Rubber tracks stretch, so a mower's front idler must move along the frame. Design the member that slides and carries the idler's axle. The datum is the axle's centre, with x rearward.

- It slides in a fixed square socket, 36 mm inside, from x 190 to 298, centred 35 mm above the axle.
- The axle's sleeve, 35 mm in diameter and 40 wide, lies below this part's front end.
- An M16 tension rod joins its rear end on the socket's centre line. The rod's fixed lug is at x 420.
- Travel: 40 mm rearward and 15 forward.
- Loads at the axle: 1.4 kN upward and 1.5 kN rearward.
- Mud gets everywhere.
- 600 a year.

A square socket already stops rotation, so plain square tube is enough. I use 35 × 35 × 3 mm S235, which leaves 1 mm of total play in the 36 mm socket for paint and dirt.

The tube runs from x −25 to 303, 328 mm in all. The front end covers the axle's sleeve from front to rear. Its underside is 17.5 mm above the axle, so it rests on the sleeve and the two can be welded. At 15 mm forward, 98 mm of tube is still inside the socket.

Bending is worst there, with 205 mm from axle to socket. The upward load gives 1,400 × 205 = 287 N m, and the rearward load, 35 mm below the centre line, only relieves it. Over 3,570 mm³ that is 80 MPa, well under the 235 yield.

Two square saw cuts finish it. The thread for the rod comes with a separate end piece, because a 3 mm wall offers nothing to tap on the centre line.

The model, in CadQuery:

```python
"""Idler carrier. The origin is the middle of its front end, 25 ahead of the axle and 35 above it; x runs rearward."""

import cadquery as cq

TUBE_WALL, TUBE_R = 3, 4
CARRIER = 35
CARRIER_X0 = -25
CARRIER_X1 = 303


def box_tube(w, h, wall, length):
    """Rectangular tube along x, w along y."""
    bore = (
        cq.Workplane("XY")
        .box(length, w - 2 * wall, h - 2 * wall, centered=(False, True, True))
        .edges("|X")
        .fillet(TUBE_R - wall)
    )
    return (
        cq.Workplane("XY")
        .box(length, w, h, centered=(False, True, True))
        .edges("|X")
        .fillet(TUBE_R)
        .cut(bore)
    )


result = box_tube(CARRIER, CARRIER, TUBE_WALL, CARRIER_X1 - CARRIER_X0)
```
